We need the frame of a light fly reel, 1,200 a year, for use in rain and river water. Heights run from its open front face; angles turn about the spool axis, anticlockwise as seen from the closed end, with x along 0° and the foot at −90°.

- Spool: 73.2 mm across, enters from the front. Edges run at heights 0.8–2.4 and 21.3–22.1 mm; 0.6 mm backing must not pass them.
- Spindle: 6.02 mm spigot, 9.6 mm collar seated at height 25.
- Brake: 2.2 mm shanks, inner face at height 25.8; radius 17.2 at −57° and 123°, radius 28.2 at −100.5° and 79.5°, and 20.2 mm out along −24.5°, offset 4.8 and 11 mm anticlockwise.
- Adjuster: 3.45 mm shaft at −24.5°, height 23.7; 7.2 mm head, underside at radius 39.65.
- Foot: saddle radius 40.5, length 18.4; 2.2 mm rivets at x −5.3, height 15.3 and x 5.3, height 9.3, heads seated 37.9 mm from the axis.
- Line exit and guard at 90°: M2 screws, heights 7.8 and 16.8.
- Load: 92 N sideways at the axis, at height 1.9 mm (40 N of line pull at height 12.3 and 52 N on the knob at height −6.1, both the same way).

The spool's edges must run close to the frame at both ends and true to the spindle. One piece of 6061-T6, with bores and spindle seat turned in one chucking, avoids the errors of joined plates. The front bore has a radius of 37.0 mm and the rear one 36.8 mm. This leaves gaps of 0.4 and 0.2 mm, too small for 0.6 mm backing.

Four milled windows, 18 mm high, let line out and water drain. Their 3.2 mm corners suit the cutter. The pillar under the foot is 18.4 mm wide to match the saddle, and the other three are 4.5 mm.

The closed end is only 1.2 mm thick to save mass, with a 2 mm pad round the spindle. It flexes under hard winding, which can widen the gaps on one side; that is still to be tested. A flat inside the foot pillar seats the rivet heads, and an 8 mm spot face at radius 39.5 mm takes the adjuster's head. Enamel protects the outside; the spindle seats are masked.

The part in CadQuery (millimetres):

```python
"""Cage."""

import cadquery as cq

CAGE_R, CAGE_H, BORE_R, RING_ROUND = 40.5, 27, 37, 1
BEVEL_W, BEVEL_H, BEVEL_BLEND = 3.1, 1.4, 4
RIM_R, LAND_PAST = 36.8, 0.2  # the rim's closer bore; both bores run parallel past the spool's edges
GROOVE_AT, GROOVE_R, GROOVE_DEPTH = 35.3, 0.75, 0.25
RING_H, RIM_Z, WINDOW_R, WINDOW_ROUND, WINDOW_FROM = 3.3, 21.3, 3.2, 0.8, 24
BRIDGE_W, PILLAR_W, PILLAR_R, PILLAR_RAMP = 18.4, 4.5, 37.8, 1.5
PILLARS = {-90: BRIDGE_W, 0: PILLAR_W, 90: PILLAR_W, 180: PILLAR_W}
PLATE_T, PLATE_FILLET, PAD_R, PAD_T = 1.2, 0.3, 9.5, 2  # the pad carries the spindle
SEAT_AT, SEAT_W = 37.9, 10  # flat inside the bridge for the rivet heads
WINDOW_H, WINDOW_Z, PLATE_Z, PAD_Z = RIM_Z - RING_H, (RIM_Z + RING_H) / 2, CAGE_H - PLATE_T, CAGE_H - PAD_T
FOOT_AT = 45.6
FOOT_HOLES = [(-5.3, -3), (5.3, 3)]
RIVET_HOLE = 2.3
BEARING_D = 6
LEAD_IN = 0.3
FLANGE_T = 1
FRONT_Z = 1.4
PAWL_AT, PAWL_ANGLE, POST_AT, POST_ANGLE = 17.2, -57, 28.2, -100.5
SCREW_ANGLE, SCREW_Z, SPOT_AT, SPOT_D = -24.5, 23.7, 39.5, 8
GUIDE_AT, GUIDE_RIVETS = 20.2, (4.8, 11)
RIM_HOLE = 3.5
GUARD_SCREWS = (-4.5, 4.5)
M2 = 2
ON_PILLAR = cq.Plane(origin=(0, 0, WINDOW_Z), xDir=(1, 0, 0), normal=(0, 1, 0))


def make_cage_blank():
    ring, rim = FRONT_Z + FLANGE_T + LAND_PAST, RIM_Z - LAND_PAST
    points = [
        (BEARING_D / 2, CAGE_H),
        (BEARING_D / 2, PAD_Z + LEAD_IN),
        (BEARING_D / 2 + LEAD_IN, PAD_Z),
        (RIM_R, PAD_Z),
        (RIM_R, rim),
        (PILLAR_R, rim - PILLAR_RAMP),
        (PILLAR_R, ring + PILLAR_RAMP),
        (BORE_R, ring),
        (BORE_R, LEAD_IN),
        (BORE_R + LEAD_IN, 0),
        (CAGE_R, 0),
        (CAGE_R, CAGE_H - BEVEL_H),
        (CAGE_R - BEVEL_W, CAGE_H),
    ]
    section = (
        cq.Sketch()
        .polygon(points + points[:1])
        .vertices(cq.selectors.NearestToPointSelector((CAGE_R, 0, 0)))
        .fillet(RING_ROUND)
        .reset()
        .vertices(cq.selectors.NearestToPointSelector((CAGE_R - BEVEL_W, CAGE_H, 0)))
        .fillet(BEVEL_BLEND)
        .reset()
    )
    return cq.Workplane("XZ").placeSketch(section).revolve(360, (0, 0, 0), (0, 1, 0))


cage = make_cage_blank()

# room for the check round the pad
recess = (
    cq.Sketch()
    .polygon([(PAD_R, PAD_Z), (RIM_R, PAD_Z), (RIM_R, PLATE_Z), (PAD_R, PLATE_Z), (PAD_R, PAD_Z)])
    .vertices(">Y")
    .fillet(PLATE_FILLET)
    .reset()
)
cage = cage.cut(cq.Workplane("XZ").placeSketch(recess).revolve(360, (0, 0, 0), (0, 1, 0)))

for angle, width in PILLARS.items():  # half a window on each side of each pillar
    windows = (
        cq.Workplane("YZ", origin=(WINDOW_FROM, 0, WINDOW_Z))
        .rarray(width + CAGE_R, 1, 2, 1)
        .rect(CAGE_R, WINDOW_H)
        .extrude(CAGE_R)
        .edges("|X")
        .fillet(WINDOW_R)
        .rotate((0, 0, 0), (0, 0, 1), angle)
    )
    cage = cage.cut(windows)

skin = cage.faces("%CYLINDER").sort(lambda f: f.Area())[-1]
cage = (
    skin.edges()
    .filter(lambda e: abs(e.Center().z - WINDOW_Z) < WINDOW_H / 2 + 0.01 and abs(e.Center().y) > 0.01)
    .fillet(WINDOW_ROUND)
)

# seat of the rivet heads
seat = (
    cq.Workplane("XY", origin=(0, SEAT_W / 2 - SEAT_AT, WINDOW_Z))
    .box(2 * BRIDGE_W, SEAT_W, SEAT_W + 2 * WINDOW_R)
    .edges("|X")
    .fillet(WINDOW_R)
)
cage = cage.cut(seat)

groove = (
    cq.Workplane("XZ")
    .moveTo(GROOVE_AT, CAGE_H + GROOVE_R - GROOVE_DEPTH)
    .circle(GROOVE_R)
    .revolve(360, (0, 0, 0), (0, 1, 0))
)
cage = cage.cut(groove)

plate = cq.Workplane("XY", origin=(0, 0, PLATE_Z))
pawl_posts = plate.polarArray(PAWL_AT, PAWL_ANGLE, 360, 2).circle(RIVET_HOLE / 2).extrude(PLATE_T)
spring_posts = plate.polarArray(POST_AT, POST_ANGLE, 360, 2).circle(RIVET_HOLE / 2).extrude(PLATE_T)
guide_posts = (
    plate.pushPoints([(GUIDE_AT, side) for side in GUIDE_RIVETS])
    .circle(RIVET_HOLE / 2)
    .extrude(PLATE_T)
    .rotate((0, 0, 0), (0, 0, 1), SCREW_ANGLE)
)
cage = cage.cut(pawl_posts).cut(spring_posts).cut(guide_posts)

foot_holes = (
    cq.Workplane(ON_PILLAR)
    .workplane(offset=-FOOT_AT)
    .pushPoints(FOOT_HOLES)
    .circle(RIVET_HOLE / 2)
    .extrude(FOOT_AT - WINDOW_FROM)
)
guard_holes = (
    cq.Workplane(ON_PILLAR)
    .workplane(offset=BORE_R)
    .pushPoints([(0, y) for y in GUARD_SCREWS])
    .circle(M2 / 2)
    .extrude(CAGE_R + 1 - BORE_R)
)
cage = cage.cut(foot_holes).cut(guard_holes)

rim_hole = (
    cq.Workplane("YZ", origin=(RIM_R - 1, 0, SCREW_Z))
    .circle(RIM_HOLE / 2)
    .extrude(CAGE_R - RIM_R + 1)
    .rotate((0, 0, 0), (0, 0, 1), SCREW_ANGLE)
)
spot = (
    cq.Workplane("YZ", origin=(SPOT_AT, 0, SCREW_Z))
    .circle(SPOT_D / 2)
    .extrude(CAGE_R + 1 - SPOT_AT)
    .rotate((0, 0, 0), (0, 0, 1), SCREW_ANGLE)
)
cage = cage.cut(rim_hole).cut(spot)

result = cage
```
